Design the base of a robot vacuum's wash station, 60,000 a year. Datum: centre line x = 0, floor z = 0, y to the rear.

The robot, a 352 mm rounded square with corners of radius 132, backs in and parks centred at y = -14. It stands on a plane 24 mm high there that rises 3° rearward. Its wet pads, 130 mm across, lie at (±67, 86) and are washed here through hoses. Its 28 x 16 mm dust port is at (0, 24), with its lip 6.8 mm above that plane and a 6 mm foam ring between. Dust leaves upward into a 32 mm hose at (0, 206). A water level probe with a 7.9 mm shank is glued into the washing place's floor at (-44, 144). Its lead and the water hoses pass up into the tower at y = 212. Drying air comes down from the tower behind the robot, between x = 62 and 108 and as far back as y = 198.

A tower rests on the base at z = 62, with fixing points at (±172, 120) and (±140, 214). A removable ramp meets it at y = -22. Outside limits are 395 mm of width and y = 242. It carries about 18 kg, with splashed water.

The base has to be floor, basin and air duct at once, so I make it one ABS injection moulding. It is a 3 mm shell, open below, with every feature drawn up or down so that the mould needs no slides.

The parking floor follows the 3° plane. A basin 274 mm wide is sunk to z = 19.5 under both pads. Two spouts rise in it to bring wash water up to the cloths, and a drain leaves at its rear. Their nipples hang below with small beads that grip the hoses and still strip from the mould.

The port's seat stands 2.5 mm above the robot's plane, which squeezes the 6 mm foam to 4.3. Under the floor, a closed rib forms a channel 46 mm wide from port to hose, and a separate cover closes it. The bay leaves 8 mm a side, and three ribs in each rear corner centre the robot. The foremost rib on each side runs down into the floor, which lies at z = 14 there: if it started at z = 26.9 like the other two, the 12.9 mm gap under it would need a slide. Two tongues with pegs at the front locate the ramp.

The model, in build123d:

```python
"""Plinth."""

from math import atan2, cos, degrees, radians, sin, tan
from build123d import *

STATION_WALL = 3
DRAFT, RIB_DRAFT = 1, 0.6
CLEAR = 3.3
HALF, CORNER = 176, 132
TRACK = 240
BIN_PORT = (0, 38, 28, 16)
PORT_SEAT = 2.5
SIDE = 197.5
BACK = 242
BACK_R, GROOVE, PLINTH_TOP, PLATFORM = 30, 10, 50, 62
DOCK_Y, DOCK_Z, DOCK_TILT = -14, 24, 3  # where the robot stands, nose down
RAMP_Y = -203
VERGE_Z = 14
PLINTH_Y = -22
TRACKS = (100, 152)
RAMP_PEGS = [(70, -36), (-70, -36)]
BAY_GAP = 8
BAY_Y = 50
BASIN_Z, CHANNEL, RISER_Y, HOSE_D = 19.5, 22, 206, 32
DRAIN = (44, 144)
SPOUTS = [(60, 107), (-60, 107)]
CHUTE = (62, 108, 198)
BASIN_NIPPLES, NIPPLE_L = [DRAIN, *SPOUTS], 8
PROBE = (-44, 144)
HOSE_HOLES = [(x, 212) for x, _ in (*BASIN_NIPPLES, PROBE)]
FEET = [(x * s, y) for x, y in ((168, 0), (168, 212)) for s in (1, -1)]
FRAME_SCREWS = [(x * s, y) for x, y in ((172, 120), (140, 214)) for s in (1, -1)]


def outline(*corners):
    """A face through corners (x, y), or (x, y, radius) where they are rounded."""
    path = []
    for k, corner in enumerate(corners):
        before, here, after = (Vector(c[:2]) for c in (corners[k - 1], corner, corners[(k + 1) % len(corners)]))
        if len(corner) < 3 or not corner[2]:
            path.append([here])
            continue
        a, b = (before - here).normalized(), (after - here).normalized()
        half, r = radians(a.get_angle(b)) / 2, corner[2]
        path.append([here + a * r / tan(half), here + (a + b).normalized() * (r / sin(half) - r), here + b * r / tan(half)])
    edges = [Edge.make_three_point_arc(*p) for p in path if len(p) == 3]
    edges += [Edge.make_line(p[-1], q[0]) for p, q in zip(path, path[1:] + path[:1]) if (p[-1] - q[0]).length > 1e-6]
    face = Face(Wire(edges))
    return face if face.normal_at().Z > 0 else -face


def rect(x0, x1, y0, y1, r=0):
    """r: one radius, or four from the corner (x0, y0) round to (x0, y1)."""
    radii = r if isinstance(r, tuple) else (r,) * 4
    return outline(*((x, y, k) for (x, y), k in zip(((x0, y0), (x1, y0), (x1, y1), (x0, y1)), radii)))


def centred(x, y, width, length, r=0):
    return rect(x - width / 2, x + width / 2, y - length / 2, y + length / 2, r)


def disc(d, x=0, y=0):
    return Pos(x, y) * Face(Wire.make_circle(d / 2))


def discs(d, places):
    return [disc(d, x, y) for x, y, *_ in places]


def bar(a, b, width, r=0):
    """A strip from a to b."""
    way = Vector(b) - Vector(a)
    return Pos(*a) * Rot(0, 0, degrees(atan2(way.Y, way.X))) * rect(0, way.length, -width / 2, width / 2, r)


def polar(length, angle, about=(0, 0)):
    return about[0] + length * cos(radians(angle)), about[1] + length * sin(radians(angle))


def pair(*places):
    """Each place, and its mirror image across the centre line."""
    return [(side * x, *rest) for x, *rest in places for side in (1, -1)]


def lean(height, draft=DRAFT):
    return height * tan(radians(draft))


def prisms(sketch, z0, z1, draft=DRAFT, on=Plane.XY):
    """The sketch drawn from z0 to z1 over a plane; it narrows on its way by the draft."""
    solids, rise = [], (0, 0, abs(z1 - z0))
    for face in sketch if isinstance(sketch, list) else [sketch]:
        solid = Solid.extrude_taper(face, rise, draft) if draft else Solid.extrude(face, rise)
        solids.append(on.location * Pos(0, 0, z0) * (solid if z1 > z0 else solid.mirror(Plane.XY)))
    return solids


def pad(sketch, z0, z1, draft=DRAFT, on=Plane.XY, mode=Mode.ADD):
    add(prisms(sketch, z0, z1, draft, on), mode=mode)


def pocket(sketch, z0, z1, draft=DRAFT, on=Plane.XY):
    pad(sketch, z0, z1, draft, on, Mode.SUBTRACT)


def holes(d, places, z0, z1, on=Plane.XY):
    pocket(discs(d, places), z0, z1, 0, on)


def mirrored(part):
    return part.mirror(Plane.YZ)


def turned(*corners):
    """A half section (radius, z), revolved about z."""
    return Solid.revolve(Plane.XZ * outline(*corners), 360, Axis.Z)


def port_plan(out):
    return centred(0, 0, BIN_PORT[2] + 2 * out, BIN_PORT[3] + 2 * out, out)


BAY_R, BAY_BACK = CORNER + BAY_GAP, DOCK_Y + HALF + BAY_GAP


def dock_level(y):
    """The plane on which the docked robot stands."""
    return DOCK_Z + lean(y - DOCK_Y, DOCK_TILT)


def under(level, y0, y1, down=0):
    """All that lies under a sloping level."""
    return prisms(outline((y0, -10), (y1, -10), (y1, level(y1) - down), (y0, level(y0) - down)), -SIDE - 5, SIDE + 5, 0, Plane.YZ)[0]


def verges(down=0):
    """Beside the wheel tracks the floor falls to a flat verge."""
    x, z = TRACKS[1] + 15 - 0.41 * down, VERGE_Z - down
    return [prisms(outline((s * x, z), (s * (SIDE + 9), z), (s * (SIDE + 9), z + 25), (s * (x - 25), z + 25)), -BACK, -RAMP_Y + 5, 0, Plane.XZ)[0] for s in (1, -1)]


def bay_plan(out=0):
    return rect(-HALF - BAY_GAP - out, HALF + BAY_GAP + out, RAMP_Y, BAY_BACK + out, (0, 0, BAY_R + out, BAY_R + out))


def basin_plan(out=0):
    x, front, back, bight = 137 + out, 17 - out, 155 + out, 50 - out
    return outline((-x, front, 60 + out), (-48 + out / 2, front, 10 + out), (-26 + out / 2, bight, 10 - out), (26 - out / 2, bight, 10 - out), (48 - out / 2, front, 10 + out), (x, front, 60 + out), (x, back, 68 + out), (-x, back, 68 + out))


def plinth_body(inset):
    x, step = SIDE - inset, SIDE - GROOVE - 0.7 * inset
    body = prisms(rect(-x, x, PLINTH_Y + inset, BACK - inset, (1, 1, BACK_R - inset, BACK_R - inset)), 1, PLINTH_TOP - inset, RIB_DRAFT)[0]
    cheek = outline((PLINTH_Y - 1, 0), (BACK, 0), (BACK, PLINTH_TOP + 1), (BAY_Y + 1.2 + 0.4 * inset, PLINTH_TOP + 1 - inset), (12 + 0.4 * inset, 17.5 - inset), (PLINTH_Y - 1, VERGE_Z - inset + 0.2))
    bay = prisms(bay_plan(inset), PLATFORM + 1, 5, RIB_DRAFT)[0]
    floor = under(dock_level, PLINTH_Y - 1, BACK, inset).cut(*verges(inset)) & body & bay
    body &= prisms(cheek, -SIDE - 1, SIDE + 1, 0, Plane.YZ)[0]
    body += prisms(rect(-step, step, BAY_Y + 12 + inset, BACK - GROOVE - inset, (0, 0, BACK_R - GROOVE - inset, BACK_R - GROOVE - inset)), PLINTH_TOP - inset - 2, PLATFORM - inset, RIB_DRAFT)[0]
    body = body - (bay - under(lambda y: 8, RAMP_Y, BACK)) + floor
    chute = rect(CHUTE[0] - inset, CHUTE[1] + inset, 120, CHUTE[2] + inset, 4 + inset)
    return body.cut(*prisms(basin_plan(inset), 36, BASIN_Z - inset, 2), *prisms(chute, PLATFORM + 1, 38 - inset))


def channel_plan(out=0):
    return rect(-CHANNEL - out, CHANNEL + out, 8 - out, RISER_Y + 18 + out, 8 + out)


DOCK_PORT = Pos(0, DOCK_Y + BIN_PORT[1])


def nipples(places, root):
    """Hose nipples that hang from the level root, with a bead as high as the mould can strip."""
    add([Pos(x, y, root) * turned((0, 0), (3.3, 0), (3.22, -5), (3.42, -5.6), (3.4, -6.4), (2.9, -NIPPLE_L), (0, -NIPPLE_L)) for x, y in places])


with BuildPart() as plinth:
    add(plinth_body(0))
    add(plinth_body(STATION_WALL), mode=Mode.SUBTRACT)
    inside = plinth_body(1)
    channel = prisms(channel_plan(2.9), PLATFORM, 3.2, RIB_DRAFT)[0] - prisms(channel_plan(1.2), 3.2, PLATFORM, RIB_DRAFT)[0]
    feet = [a - b for a, b in zip(prisms(discs(13, FEET), PLATFORM, 2, RIB_DRAFT), prisms(discs(8.6, FEET), 2, PLATFORM, RIB_DRAFT))]
    ribs = prisms([rect(x - 1, x + 1, PLINTH_Y + 2, 105) for x, in pair((TRACK / 2,))] + [rect(2 - SIDE, SIDE - 2, y - 1, y + 1) for y in (-10,)], 36, 1, RIB_DRAFT)
    add([each & inside for each in [channel, *feet, *ribs]])
    pad([rect(x - 8, x + 8, y - 8, PLINTH_Y + 1, (6, 6, 0, 0)) for x, y in RAMP_PEGS], 1, 3.5, 0)  # tongues for the ramp
    pad(discs(6, RAMP_PEGS), 3.5, 13)
    pocket(discs(2.8, RAMP_PEGS), 1, 11)
    pad(disc(HOSE_D + 0.2, 0, RISER_Y), PLATFORM, PLATFORM + 14, RIB_DRAFT)
    pocket(disc(HOSE_D - 4, 0, RISER_Y), PLATFORM - STATION_WALL, PLATFORM + 14, RIB_DRAFT)
    add(prisms(DOCK_PORT * port_plan(10), dock_level(0) - 0.5, 36, 3)[0] & under(dock_level, 0, BACK, -PORT_SEAT))  # the port's seal lies on this
    pocket(DOCK_PORT * port_plan(3), 18, 36, 0)
    nipples(BASIN_NIPPLES, BASIN_Z - STATION_WALL)
    holes(8, [PROBE], BASIN_Z - STATION_WALL, BASIN_Z)
    spout_top = dock_level(SPOUTS[0][1]) - 2  # the wash water wells up against the pads
    pad(discs(6.4, SPOUTS), BASIN_Z, spout_top, 2)
    pocket(discs(3.7, BASIN_NIPPLES), BASIN_Z - STATION_WALL - NIPPLE_L, spout_top)
    corner = (HALF - CORNER, DOCK_Y + HALF - CORNER)
    places = ((15, -0.35, VERGE_Z), (40, -0.8, dock_level(60)), (50, -0.8, dock_level(60)))  # the first stands on the verge, so that no gap is left under it
    stops = [prisms(bar(polar(CORNER + gap, angle, corner), polar(BAY_R + 1.5, angle, corner), 2.4, 1.1), level - 1, PLATFORM - 2, RIB_DRAFT)[0] for angle, gap, level in places]
    add(stops + [mirrored(stop) for stop in stops])  # these centre the robot as it backs in
    pocket(discs(CLEAR, FRAME_SCREWS) + discs(10, HOSE_HOLES), PLATFORM - STATION_WALL, PLATFORM, 0)

result = plinth.part
```
